The lock stud stands on top of our shop press's hydraulic cylinder. The cylinder hangs by it from a roller carriage and is drawn up against the press head when a handwheel on the stud is tightened. It also leads oil to the pressure gauge.

Heights are from the top face of the cylinder cap, on the stud's axis:

- Cap, in S355: socket 20 mm in diameter and 11 mm deep, with an 8 mm oil way below. This joint must never leak or loosen.
- Carriage: 31 mm hole, from 69 to 117 mm.
- Handwheel: an M30 x 3.5 nut 30 mm high. Tightened, it bears on a washer whose top is at 121 mm.
- Wheel stop: after 5 mm of travel, by a 23 x 39 x 3 mm washer under a DIN 471 circlip for 22 mm.
- Gauge: R1/4 thread, seated at 186 mm.

Oil reaches 455 bar, and the wheel pulls with about 5 kN. We need 200 a year.

The stud is a bolt and an oil pipe in one. I turn it from thick-walled S355 tube, which saves drilling an 8 mm hole through 196 mm and welds well to the cap.

**Foot.** A 19.8 mm spigot, 10 mm long, centres it in the socket. Oil can creep under the spigot and the 30 mm shoulder and push with 45.5 x π x 30²/4 = 32 kN, so the shoulder is welded to the cap all round.

**Thread.** M30 runs from 110 to 156 mm. It starts 11 mm below the tightened wheel, so the wheel clamps before it runs out of thread. Its upper end is washer height, hub and travel: 121 + 30 + 5 mm.

**Neck.** Above that the stud is 22 mm, which lets the wheel pass and gives the stop washer a shoulder. The gauge port's drilling ends more than 4 mm above the circlip groove, so the two don't weaken the same section. Round the gauge thread the wall sees 45.5 x (22² + 13.2²)/(22² - 13.2²) = 97 MPa.

The model, in CadQuery:

```python
"""Lock stud."""

from math import radians, tan
import cadquery as cq

POINT = 1 / tan(radians(59))  # height of a drill's point for each mm of radius
M30 = (30, 3.5)
PIPE_1_4 = (13.16, 1.337)
STUD_L = 186
STUD_NECK_D = 22
STUD_NECK = 30
STUD_BORE = 8
STUD_END_D, STUD_END = 20, 10
STUD_WASHER, STUD_GROOVE = 3, (21, 1.3)  # a washer under a DIN 471 circlip keeps the wheel on its thread
GAUGE_PORT = (11.5, 20, 16)  # drill diameter, drill depth, tap depth

stud = (
    cq.Workplane("XY", origin=(0, 0, -STUD_END))
    .circle((STUD_END_D - 0.2) / 2).extrude(STUD_END)
    .faces("<Z").edges().chamfer(2)
    .faces(">Z").workplane().circle(M30[0] / 2).extrude(STUD_L - STUD_NECK)
    .faces(">Z").edges().chamfer(2)
    .faces(">Z").workplane().circle(STUD_NECK_D / 2).extrude(STUD_WASHER)
    .faces(">Z").workplane().circle(STUD_GROOVE[0] / 2).extrude(STUD_GROOVE[1])
    .faces(">Z").workplane().circle(STUD_NECK_D / 2).extrude(STUD_NECK - STUD_WASHER - STUD_GROOVE[1])
    .faces(">Z").workplane().hole(STUD_BORE)  # leads the pressure to the gauge
)

port_d, port_depth, tap_depth = GAUGE_PORT
gauge_port = (
    cq.Workplane("XZ")
    .polyline([
        (0, STUD_L),
        (PIPE_1_4[0] / 2, STUD_L),
        (PIPE_1_4[0] / 2, STUD_L - tap_depth),
        (port_d / 2, STUD_L - tap_depth),
        (port_d / 2, STUD_L - port_depth),
        (0, STUD_L - port_depth - port_d / 2 * POINT),
    ])
    .close()
    .revolve(360, (0, 0, 0), (0, 1, 0))
)

result = stud.cut(gauge_port)
```
